- Keeps a bronze rod guide in the head of a 170 bar hydraulic cylinder.
- Datum: the cylinder's axis, on the head's outer face.
- The guide's shoulder lies flush with that face and is 75.9 mm across, with a 0.5 mm chamfer. A 68 mm nose stands out through the middle.
- Four M12 tie rods stand 30 mm out of the head on an 80 mm square, to take the nuts that hold the cylinder together. The nuts are about 15 mm high.
- Oil pushes the guide outwards with 20.5 kN.
- Other fittings begin 60 mm from the axis, measured square to the sides of that square.
- The cylinder works indoors, in dust and some oil. We build 400 cylinders a year.

A square plate under the four nuts does the job, and the tie rods that hold the cylinder together hold the guide too. No extra screws are needed.

The hole is 68.8 mm, which clears the nose by 0.4 mm all round and leaves about 3 mm of shoulder to press on. The plate is 110 mm square, inside the room given.

Bending sets the thickness. Across the middle, beside the hole, 41 mm of width remain. Half the load, 10.25 kN, acts 17 mm inside the nuts' line: 175 Nm. At 12 mm thick the modulus is 41.2 × 12² / 6 = 989 mm³, so the stress is 177 MPa. S355 leaves a factor of two, where S235 would leave 1.3. Plate and nuts take 27 mm of the rods' 30 mm.

Laser cutting is accurate enough, since the guide is centred by the head.

The model, in FreeCAD:

```python
"""Guide retainer."""

import FreeCAD as App
import Part
from FreeCAD import Vector

CENTRE = (0, 0)
CLEAR = {3: 3.4, 4: 4.5, 5: 5.5, 6: 6.6, 8: 9, 10: 11, 12: 13.5, 16: 17.5, 20: 22, 24: 26}
BLOCK_WIDE = 110
TIE_RODS = 80
GUIDE_NOSE = (68, 60)
RETAINER = 12


def oblong(size, about=CENTRE):
    return [(about[0] + i * size[0] / 2, about[1] + j * size[1] / 2) for i, j in ((-1, -1), (1, -1), (1, 1), (-1, 1))]


def blank(size, radius, thickness, holes=()):
    """A flat of sheet or plate on z = 0, with its cut holes (d, points)."""
    flat = Part.makeBox(size[0], size[1], thickness, Vector(-size[0] / 2, -size[1] / 2, 0))
    corners = [e for e in flat.Edges if abs(e.Vertexes[0].Z - e.Vertexes[-1].Z) > thickness / 2]
    flat = flat.makeFillet(radius, corners)
    discs = [Part.makeCylinder(d / 2, thickness, Vector(x, y, 0)) for d, at in holes for x, y in at]
    return flat.cut(discs)


TIE_POINTS = oblong((TIE_RODS, TIE_RODS))

plate = blank((BLOCK_WIDE, BLOCK_WIDE), 4, RETAINER, [(GUIDE_NOSE[0] + 0.8, [CENTRE]), (CLEAR[12], TIE_POINTS)])

result = plate
Part.show(result)
```
